On the deck of a robot's turret, between its two cheeks, is a 74 mm opening. Through it the fitter drives the eight screws that hold the turret to its reducer. Close it with something that comes off again for service.

From the centre of the opening:
- a milled seat, 100 mm across, level with the deck to within 1 mm
- an O-ring in that seat, on a 79 mm mean circle
- six M4 threads, 8.5 deep, on an 88 mm circle, the first at 30°

The deck faces up and is washed with high-pressure jets and cleaning agents, so water must run off it. The inside must stay dry; it may reach 0.25 bar if an air tube bursts. When the arm folds back it passes close above, so nothing may stand more than 6 mm above the seat. 800 a year.

Since the seat already holds the O-ring, the lid only has to be flat, stiff and cleanable. It is a plain disc of 3.42 mm 5052 sheet, laser cut, tumbled and painted, with no groove to mill.

I make it 98 mm across. That leaves 1 mm to the edge of the seat and 2.75 mm of metal outside each 4.5 mm hole. The disc stands more than 2 mm proud of the deck, so water runs off its top. With button heads 2.2 mm high it rises 5.6 mm above the seat, which keeps it under the arm.

The load is small: 0.25 bar over the O-ring's circle gives 0.025 × π/4 × 79² = 123 N, or about 20 N a screw. The six screws are there to keep the rim down evenly, one every 46 mm. They stand outside the O-ring, so a leak past a screw thread doesn't reach the inside.

The model, in OpenSCAD:

```openscad
// Turret lid.

$fn = 96;

PLATE = 3.42;
CLEAR_M4 = 4.5;
TURRET_LID = 98;
TURRET_LID_CIRCLE = 88;
LID_BOLTS = 6;

// Points on a bolt circle; half a step off the first axis.
module bolt_circle(d, count) {
    for (k = [0 : count - 1])
        rotate([0, 0, 180 / count + 360 * k / count])
            translate([d / 2, 0, 0])
                children();
}

linear_extrude(height = PLATE)
    difference() {
        circle(d = TURRET_LID, $fn = 360);
        bolt_circle(TURRET_LID_CIRCLE, LID_BOLTS)
            circle(d = CLEAR_M4);
    }
```
